Each side wall of an inspection cell stands on a steel cabinet top, and a bottom member joins the two. The top plate is 1,196 mm long and 15.88 mm thick, with M8 threads through it at the middle and 480 mm to either side. Four upright posts, 40 mm square, stand over it at 193 and 578 mm to either side of the middle, each with an M8 thread 16 mm deep in its lower end. Wall sheets are screwed to the outside with M5 at several places along it, and cable clips go on the inside, partly on site. The member carries half of the walls and roof, under 100 kg, and helps to keep the cabinet from tipping when the machines on it reach inward. Forty a year.

Sheets and clips need fixing points all along, some of them chosen on site, so a slotted profile saves drilling and tapping. I use 40 x 40 mm aluminium with 8 mm slots, the same width as the posts, sawn to 1,196 mm so that its ends are flush with the cabinet and the outer posts.

All seven bolts run through it. Four holes are counterbored from below, for bolts that go up into the posts, and three from above, for bolts into the steel top. The posts are therefore bolted on before the wall is set down.

Each counterbore is 14 mm wide and 12.5 deep. That is just past the slot's floor at 12.2, so the head presses on the solid core and not on the slot's thin lips. The 8 mm head disappears, and the sill lies flat. An M8 x 40 bolt then reaches 12.5 mm into its thread at either side.

CAD program (FreeCAD, mm):

```python
"""Sill. It runs along z from the middle of its length, and +y (the side at 90 degrees) is up."""

import FreeCAD as App
import Part
from FreeCAD import Vector
from math import cos, radians, sin

CLEAR = {2: 2.4, 2.5: 2.9, 3: 3.4, 4: 4.5, 5: 5.5, 6: 6.6, 8: 9}
COUNTERBORE = {3: 6, 4: 7.5, 5: 9, 6: 10.5, 8: 14}
HALF_DEPTH = 598
PROFILE, PROFILE_SLOT, PROFILE_LIP, PROFILE_FLOOR = 40, 8.2, 4.3, 12.2  # 40 x 40 with slot 8
POST_Y, UPRIGHT_Y = HALF_DEPTH - PROFILE / 2, 193
POSTS_Y = (-POST_Y, -UPRIGHT_Y, UPRIGHT_Y, POST_Y)
SILL_SCREWS, SEAT_DEPTH, PROFILE_PASS = (-480, 0, 480), 12.5, CLEAR[8]


def polar(radius, angle, z=0):
    return Vector(radius * cos(radians(angle)), radius * sin(radians(angle)), z)


def holes(half, angle, spots, d, depth):
    """Flat-bottomed or through holes, from one side of a section that runs along z."""
    return [Part.makeCylinder(d / 2, depth, polar(half - depth, angle, z), polar(1, angle)) for z in spots]


def profile_outline():
    half, slot, lip, floor = PROFILE / 2, PROFILE_SLOT / 2, PROFILE / 2 - PROFILE_LIP, PROFILE / 2 - PROFILE_FLOOR
    side = [(floor, slot), (13.5, 10), (lip, 10), (lip, slot), (half, slot), (half, half - 1.5)]
    side = [(x, -y) for x, y in reversed(side)] + side
    return [(round(x * cos(a) - y * sin(a), 3), round(x * sin(a) + y * cos(a), 3)) for a in map(radians, (0, 90, 180, 270)) for x, y in side]


def profile(length, seats=()):
    """A length of profile along z; seats are counterbored holes for M8 as (side, places)."""
    points = [Vector(x, y, -length / 2) for x, y in profile_outline()]
    part = Part.Face(Part.makePolygon(points + points[:1])).extrude(Vector(0, 0, length))

    hollows = [Part.makeBox(5, 5, length, Vector(x - 2.5, y - 2.5, -length / 2)) for x in (-15, 15) for y in (-15, 15)]
    corners = [polar(3.3, 22.5 + 45 * i, -length / 2) for i in range(8)]
    hollows.append(Part.Face(Part.makePolygon(corners + corners[:1])).extrude(Vector(0, 0, length)))
    part = part.cut(hollows)

    for angle, spots in seats:
        part = part.cut(holes(PROFILE / 2, angle, spots, PROFILE_PASS, PROFILE))
    for angle, spots in seats:
        part = part.cut(holes(PROFILE / 2, angle, spots, COUNTERBORE[8], SEAT_DEPTH))
    return part.removeSplitter()


def make_sill():
    return profile(length=2 * HALF_DEPTH, seats=((270, POSTS_Y), (90, SILL_SCREWS)))


result = make_sill()
Part.show(result)
```
